The undriven end of each scrubbing roller runs on a bearing that sits on this small part. It stands on the inside of a removable 3 mm steel end plate, which has a 6.6 mm hole for an M6 screw from outside.

From the plate's inner face: the roller's end is 5 mm away and may come 2.5 mm nearer. The bearing is a 6002, 15 × 32 × 9 mm, with an inner ring of 20.4 mm outside diameter. A plastic cone 40 mm across turns with its outer ring, flush with the side toward the plate, and must not rub on the plate.

Radial load is up to 110 N at 1,350 rpm. Dirty water with detergent reaches the part. Two per machine make 3,000 a year.

One stepped pin does both jobs: spacer and bearing seat. The collar is 20 mm across and 7 mm long. It keeps the turning cone 7 mm off the plate, and as it is smaller than the inner ring's 20.4 mm, it touches nothing that rotates.

The seat is 15.01 mm in diameter, a press fit, and 9 mm long to match the bearing; a 0.5 mm chamfer leads it on. The total length is 16 mm.

The load acts 11.5 mm from the plate, so the moment is 110 × 11.5 = 1.3 N m. On a foot of 10 mm radius, 130 N of screw tension keeps it seated, far less than an M6 gives.

I tap M6 right through, which leaves no blind hole to trap chips or water. The part is turned from stainless 303 bar, which needs no coating that would spoil the bearing fit.

The model, in OpenSCAD:

```openscad
// Idler stub.

$fn = 96;

JOURNAL = 15.01;
DOG_D = 20;
STUB_COLLAR = 7;
STUB_L = 16;

// A round piece about z from its profile of [diameter, z].
module turned(profile) {
    rotate_extrude()
        polygon([for (p = profile) [p[0] / 2, p[1]]]);
}

turned([
    [6, 0],
    [DOG_D, 0],
    [DOG_D, STUB_COLLAR],
    [JOURNAL, STUB_COLLAR],
    [JOURNAL, STUB_L - 0.5],
    [JOURNAL - 1, STUB_L],
    [6, STUB_L]
]);
```
